This is the hand lever on the deck of a heating carriage that puts its drive in and out of gear. It turns an upright shaft, 15.94 mm in diameter, which stands 12 mm above the lever's underside and may be drilled. On the same shaft a pin at 22 mm radius has to push 200 N, and the hand should need no more than 50 N. A fixed steel plate lies 0.4 mm under the lever. Measured from the shaft's axis, it has two 4.1 mm detent holes at 26 mm radius, 57 degrees apart, and a 6.4 mm wide arc slot at 42 mm that ends the swing. An M8 x 16 ball plunger, a 6 mm stop pin and a ball knob with an M8 x 10 stud belong to the lever. Gloved hands, scale and damp; 200 a year.

Leverage comes first: 200 N x 22 mm / 50 N asks for 88 mm, so the knob sits at 100 mm.

The lever is 10 mm S235, laser-cut, then drilled, reamed and tapped in a jig. Ten millimetres gives the knob's whole stud a thread, and room for a 4 mm cross hole at mid-thickness. A spring pin through that hole drives the shaft.

The upright holes lie on one line: 16 mm reamed for the shaft, M8 at 26 mm for the plunger, 6 mm reamed at 42 mm for the stop pin, and M8 at 100 mm. The outline tapers from about 30 mm at the shaft, where 7 mm of steel is left beside the bore, to 21 mm at the knob. Corners are rounded and the piece is tumbled for the hand, then zinc plated.

The part in FreeCAD (millimetres):

```python
"""Clutch lever."""

import FreeCAD as App
import Part
from FreeCAD import Vector

DETENT_R = 26
CLUTCH_STOP_R = 42
LEVER_L = 100
LEVER_T = 10
PY = Vector(0, 1, 0)
PZ = Vector(0, 0, 1)


def drill(shape, d, depth, along, *points):
    for p in points:
        shape = shape.cut(Part.makeCylinder(d / 2, depth, Vector(*p), along))
    return shape


# corners (x, y, radius)
corners = [(-16, -16, 14), (LEVER_L + 11, -10, 9), (LEVER_L + 11, 10, 9), (-16, 16, 14)]
outline = Part.makePolygon([Vector(x, y, 0) for x, y, r in corners + corners[:1]])
lever = Part.Face(outline).extrude(Vector(0, 0, LEVER_T))
for x, y, r in corners:
    middle = Vector(x, y, LEVER_T / 2)
    lever = lever.makeFillet(r, [e for e in lever.Edges if e.CenterOfMass.distanceToPoint(middle) < 0.01])

lever = drill(lever, 16, LEVER_T, PZ, (0, 0, 0))
lever = drill(lever, 8, LEVER_T, PZ, (DETENT_R, 0, 0), (LEVER_L, 0, 0))
lever = drill(lever, 6, LEVER_T, PZ, (CLUTCH_STOP_R, 0, 0))
lever = drill(lever, 4, 34, PY, (0, -17, LEVER_T / 2))

result = lever
Part.show(result)
```
